Please design the tray that keeps a battery from sliding about in a small greenhouse vehicle. Each vehicle has two, so 600 a year.

The battery is a sealed block, 77 mm wide, 181 long and 167 high, weighing 5.9 kg. It stands on a rubber pad 73 × 177 × 3 mm that lies in the tray. The tray sits on the vehicle's 1.5 mm steel floor, is spot-welded to it and is painted together with it. Take the middle of the battery as datum: two upright M6 hold-down rods pass at 50 mm to either side, across the width. They and a bar over the top deal with lifting; the tray deals with sideways and lengthways knocks. Allow three times the battery's weight, 174 N, in any level direction.

Water and spray get in, and must not stand in the tray.

A battery has to drop in easily and then stay put under 174 N. The tray is laser-cut from 1.5 mm DC01 steel, the floor's own thickness and a steel that joins and paints with it. Four lips fold up.

The lips stand 0.5 mm clear of the battery all round. That makes the tray 81 × 185 mm outside, well within the 94 mm between the rods. They are 15 mm high; with 1.5 mm of sheet and 3 mm of pad below, they overlap the battery by 10.5 mm. The short end lip is the weakest: 174 N at its tip, 12 mm above the bend, gives 83 MPa.

The corners are left open, so no corner welding is needed and water runs out. The base is whole. A 49 × 153 mm window in it would save 88 g, but would fail the need that no water may stand: between floor and pad it would be a pocket 1.5 mm deep with no outlet, and water that creeps in under the rim, between the spot welds, would stay there. Water on the whole base runs out at the corners.

The model, in build123d:

```python
"""Battery tray."""

import math
from build123d import *

THIN = 1.5
X = Vector(1, 0, 0)
Z = Vector(0, 0, 1)
BATTERY = (77, 181, 167)
TRAY_LIP = 15


def point(place, *local):
    return (place * Pos(*local)).position


def way(place, direction=Z):
    return point(place, *direction) - place.position


def fold(sheet, middle, heading, length, angle, t, r=None):
    """Adds a bend to the sheet that lies on the plane `sheet`, at an edge with this middle and length that faces `heading`.
    A positive angle folds up. Gives the plane of the flange: x along the bend, y away from it."""
    r = r or t
    start = Location(sheet) * Pos(*middle) * Rot(0, 0, heading - 90)
    rise = t + r if angle > 0 else -r
    with BuildSketch(Plane(start * Rot(90, 0, 0)), mode=Mode.PRIVATE) as edge:
        Rectangle(length, t, align=(Align.CENTER, Align.MIN))
    revolve(edge.sketch, Axis(point(start, 0, 0, rise), way(start, X) * math.copysign(1, angle)), abs(angle))
    return Plane(start * Pos(0, 0, rise) * Rot(angle, 0, 0) * Pos(0, 0, -rise))


def flange(plane, length, reach, t, corner=0, holes=(), d=0):
    """Adds a plain flange after a bend, with round outer corners and holes."""
    with BuildSketch(plane, mode=Mode.PRIVATE) as outline:
        Rectangle(length, reach, align=(Align.CENTER, Align.MIN))
        if corner:
            fillet(outline.vertices().group_by(Axis.Y)[-1], corner)
        if holes:
            with Locations(*holes):
                Circle(d / 2, mode=Mode.SUBTRACT)
    extrude(outline.sketch, t, dir=plane.z_dir)


x, y = BATTERY[0] / 2 + 0.5 - THIN, BATTERY[1] / 2 + 0.5 - THIN
with BuildPart() as tray:
    with BuildSketch():  # whole: a window would hold water between floor and pad
        Rectangle(2 * x, 2 * y - 8)
        Rectangle(2 * x - 8, 2 * y)
    extrude(amount=THIN)
    for middle, heading, length in (((x, 0), 0, 2 * y - 8), ((-x, 0), 180, 2 * y - 8), ((0, y), 90, 2 * x - 8), ((0, -y), 270, 2 * x - 8)):
        flange(fold(Plane.XY, middle, heading, length, 90, THIN), length, TRAY_LIP - 2 * THIN, THIN, 3)

result = tray.part
```
